Three times a year we need a carrier that holds a chambered slide level beside an upright, moving table, over a microscope objective. The datum is the middle of the table's face, which is 76.2 mm wide; x points into the table, y back and z up. The face has M6 threads at (y, z) = (-12.5, 25), (-25, 12.5) and (-12.5, 0), and a 3 mm dowel standing 3 proud at (-21.5, 0). The slide is 75.5 x 25.5 mm, sometimes 26 wide, weighs 30 g filled, and lies with its floor at z = -3 and its middle at x = -5.5, y = -63.4; users shift it 12.5 mm either way along x, while the light's axis wanders 12.5 mm each way along x and 9 along y. At the lowest position the objective's tip comes up to z = -10, and gel and ethanol get spilled.

The load is tiny, so level, height and light decide the shape. I print it in PETG, on the shelf's underside, with thick walls.

A 5 mm plate lies on the table's face, and a 3 mm lip hooks round its front edge and sets the shelf level. The dowel fits a slot 3.1 mm high and sets the height, free of the screws' play. The screw holes are 7.95 mm, for 8 mm steel sleeves slightly shorter than the plate, so the heads nip the plastic and then bear on steel. The third hole, 6.6 mm at (-12.5, 0), has no sleeve and stays empty.

The shelf is 6 mm thick and ends at z = -9, which is 1 mm above the objective. Its window of 56 x 22 mm passes the light and leaves 1.75 mm of ledge under each long edge of the slide, also when it is shifted.

Two lugs form a pocket 26.5 wide. An M3 screw in the front lug pushes the slide against the rear one. This holds the chambered slide and also a plain glass one, 26 wide and 1 mm thick, because the screw's axis lies only 1.7 mm above the shelf: 0.8 mm of the glass stands before the screw, which still clears the shelf by 0.2 mm. With the axis at 2.3 mm, only the lowest 0.2 mm of its bevelled end would meet the glass.

The part in FreeCAD (millimetres):

```python
"""Slide holder. The origin lies in the middle of the Z table's face."""

import FreeCAD as App
import Part
from FreeCAD import Vector

CLEAR = {2: 2.4, 2.5: 2.9, 3: 3.4, 4: 4.5, 5: 5.5, 6: 6.6}
INSERT_L, INSERT_D = {2: 4, 3: 4, 5: 6, 6: 8}, {2: 3, 3: 4, 5: 6.4, 6: 8}  # heat-set inserts: length and seat
PITCH = 25
TABLE_W = 76.2
DOWEL_AT = 21.5
DOWEL_ROOM = 3.6
HOLDER_T, HOLDER_Y, HOLDER_Z, LIP_L, LIP_T = 5, 2.5, (-9, 37), 9.3, 3
HOLDER_SCREWS = [(-PITCH / 2, PITCH), (-PITCH, PITCH / 2)]
HOLDER_SLEEVE_D = 8
HOLDER_SLEEVE_GRIP = 0.05
HOLDER_KEYWAY = (4.1, 3.1)  # a dowel in the table carries the holder in this slot and sets its height; the lip sets it level
SHELF_AT, SHELF_SIZE, SHELF_T = (-5.5, -62), (87, 43.4), 6
LIGHT_GAP = (56, 22)  # ledges carry the slide's long edges when it is shifted by 12.5 for the outer wells
LUG_W, LUG_T, LUG_H, LUG_SCREW_Z, LUG_LEAD_IN = 28, 6.5, 6, 1.7, 0.8
SLIDE_POCKET = 26.5  # takes chambered coverslips of 25.5 and ISO 8037 slides up to 26; the set screw pushes them against the rear lug, and lies low enough to meet plain glass 1 thick
SLIDE = (75.5, 25.5)
SLIDE_PLAY = SLIDE_POCKET - SLIDE[1]
SHELF_TOP, SHELF_FRONT = HOLDER_Z[0] + SHELF_T, SHELF_AT[1] - SHELF_SIZE[1] / 2
SLIDE_AT = (SHELF_AT[0], SHELF_FRONT + LUG_T + SLIDE_PLAY + SLIDE[1] / 2)


def span(size, middle=0):
    return middle - size / 2, middle + size / 2


def pad(x, y, z, r=0):
    """A pad or pocket between the given limits, its upright corners rounded by r."""
    box = Part.makeBox(x[1] - x[0], y[1] - y[0], z[1] - z[0], Vector(x[0], y[0], z[0]))
    if r:
        upright = [e for e in box.Edges if abs(e.Vertexes[0].Z - e.Vertexes[1].Z) > 0.01]
        box = box.makeFillet(r, upright)
    return box


def holes(spots, d, depth, direction):
    return [Part.makeCylinder(d / 2, depth, spot, direction) for spot in spots]


def slot(y, z, length, width, depth):
    """A slot along Y, sunk into the holder from the table's face."""
    r, h = width / 2, (length - width) / 2
    a, b = Vector(0, y - h, z - r), Vector(0, y + h, z - r)
    c, d = Vector(0, y + h, z + r), Vector(0, y - h, z + r)
    outline = Part.Wire([
        Part.LineSegment(a, b).toShape(),
        Part.Arc(b, Vector(0, y + h + r, z), c).toShape(),
        Part.LineSegment(c, d).toShape(),
        Part.Arc(d, Vector(0, y - h - r, z), a).toShape(),
    ])
    return Part.Face(outline).extrude(Vector(-depth, 0, 0))


def insert_holes(spots, size, depth, direction):
    """Seats for heat-set inserts, with the screw's way running on to depth."""
    return holes(spots, INSERT_D[size], INSERT_L[size], direction) + holes(spots, size + 0.3, depth, direction)


x, y = SLIDE_AT
edge, (front, back) = -TABLE_W / 2, span(SHELF_SIZE[1], SHELF_AT[1])

shelf = pad(span(SHELF_SIZE[0], x), (front, back), (HOLDER_Z[0], SHELF_TOP))
shelf = shelf.cut(pad(span(LIGHT_GAP[0], x), span(LIGHT_GAP[1], y), (HOLDER_Z[0], SHELF_TOP), 2))
part = shelf.multiFuse([
    pad((-HOLDER_T, 0), (edge, HOLDER_Y), HOLDER_Z),
    pad((-HOLDER_T, LIP_L), (edge - LIP_T, edge), HOLDER_Z),
    pad(span(LUG_W, x), (front, front + LUG_T), (SHELF_TOP, SHELF_TOP + LUG_H)),
    pad(span(LUG_W, x), (y + SLIDE[1] / 2, back), (SHELF_TOP, SHELF_TOP + LUG_H)),
]).removeSplitter()

lug_tops = [
    e for e in part.Edges
    if abs(e.CenterOfMass.z - SHELF_TOP - LUG_H) < 0.01
    and e.BoundBox.YLength < 0.01
    and e.BoundBox.ZLength < 0.01
    and front + 1 < e.CenterOfMass.y < back - 2
]
part = part.makeChamfer(LUG_LEAD_IN, lug_tops)

into_holder, into_lug = Vector(-1, 0, 0), Vector(0, 1, 0)
cuts = holes([Vector(0, *spot) for spot in HOLDER_SCREWS], HOLDER_SLEEVE_D - HOLDER_SLEEVE_GRIP, HOLDER_T, into_holder)
cuts += holes([Vector(0, -PITCH / 2, 0)], CLEAR[6], HOLDER_T, into_holder)
cuts.append(slot(-DOWEL_AT, 0, *HOLDER_KEYWAY, DOWEL_ROOM))
cuts += insert_holes([Vector(x, front, SHELF_TOP + LUG_SCREW_Z)], 3, LUG_T, into_lug)
for tool in cuts:
    part = part.cut(tool)

result = part.removeSplitter()
Part.show(result)
```
